A 6.8 kg battery rides in a bay under a drone's deck, and one of these posts stands at each corner of it. Heights count from the top of the bay's floor, sideways distances from the post's axis. The deck's underside is at 137 mm; deck and floor each have a 4.5 mm hole on the axis. At the front, a 2 mm plate stands with its back 5 mm ahead of the axis, with 3.4 mm holes at 17 and 113 mm. The battery's side passes 8 mm from the axis and slides by when it is changed. The posts carry its weight and landing knocks, in spray. 1,200 a year, and one piece should serve all four corners.

The post needs a flat face for the front plate and threads in both ends, so square bar suits it better than round. I saw 10 mm square 6061 to 137 mm and drill and tap it in a jig. Its front face then lies right on the plate, and the battery passes with 3 mm to spare.

Each end has an M4 thread, 10 mm deep, with 3 mm of metal left beside it. The battery's 67 N is only 17 N a post, so the threads have ample reserve for knocks. Two M3 cross holes, 17 and 113 mm up, take the front plate's screws. The upper one stays clear of the end thread.

The cross holes run right through and are made in every post, so rear posts are the same piece. A front post has a right way up, though: the end with 17 mm to its cross hole goes down, the one with 24 mm goes up. Upside down, its holes sit 7 mm too high for the plate's.

The model, in FreeCAD:

```python
"""Bay post. The rear posts carry the same cross holes as the front ones."""

import math
import FreeCAD as App
import Part
from FreeCAD import Vector

PITCH = {3: 0.5, 4: 0.7, 5: 0.8, 6: 1.0}
SPLAY = 21
LEG_REACH = 598  # from the deck to the skid's axis
SLEEVE_D = 34
DECK_Z = SLEEVE_D / 2 + LEG_REACH * math.cos(math.radians(SPLAY))
POST_W, POST_L, POST_TAP = 10, 137, 10
BAY_Z = DECK_Z - POST_L
BAY_FRONT_H = 141
BAY_FRONT_Z = DECK_Z - 1 - BAY_FRONT_H
BAY_FRONT_SCREWS = (22, 118)


def bore(shape, point, way, d, depth):
    """A flat-bottomed hole from a point along a way."""
    return shape.cut(Part.makeCylinder(d / 2, depth, point, way))


def drilled(shape, point, way, d, depth):
    """A hole that ends in the drill's point."""
    shape = bore(shape, point, way, d, depth)
    tip = point + Vector(way).normalize() * depth
    return shape.cut(Part.makeCone(d / 2, 0, 0.3 * d, tip, way))


def tapped(shape, point, way, d, depth):
    """A blind thread, with its core hole three pitches deeper."""
    shape = drilled(shape, point, way, d - PITCH[d], depth + 3 * PITCH[d])
    return bore(shape, point, way, d, depth)


post = Part.makeBox(POST_W, POST_W, POST_L, Vector(-POST_W / 2, -POST_W / 2, 0))
post = tapped(post, Vector(0, 0, 0), Vector(0, 0, 1), 4, POST_TAP)
post = tapped(post, Vector(0, 0, POST_L), Vector(0, 0, -1), 4, POST_TAP)
for z in BAY_FRONT_SCREWS:
    post = bore(post, Vector(0, -POST_W / 2, z + BAY_FRONT_Z - BAY_Z), Vector(0, 1, 0), 3, POST_W)

result = post
Part.show(result)
```
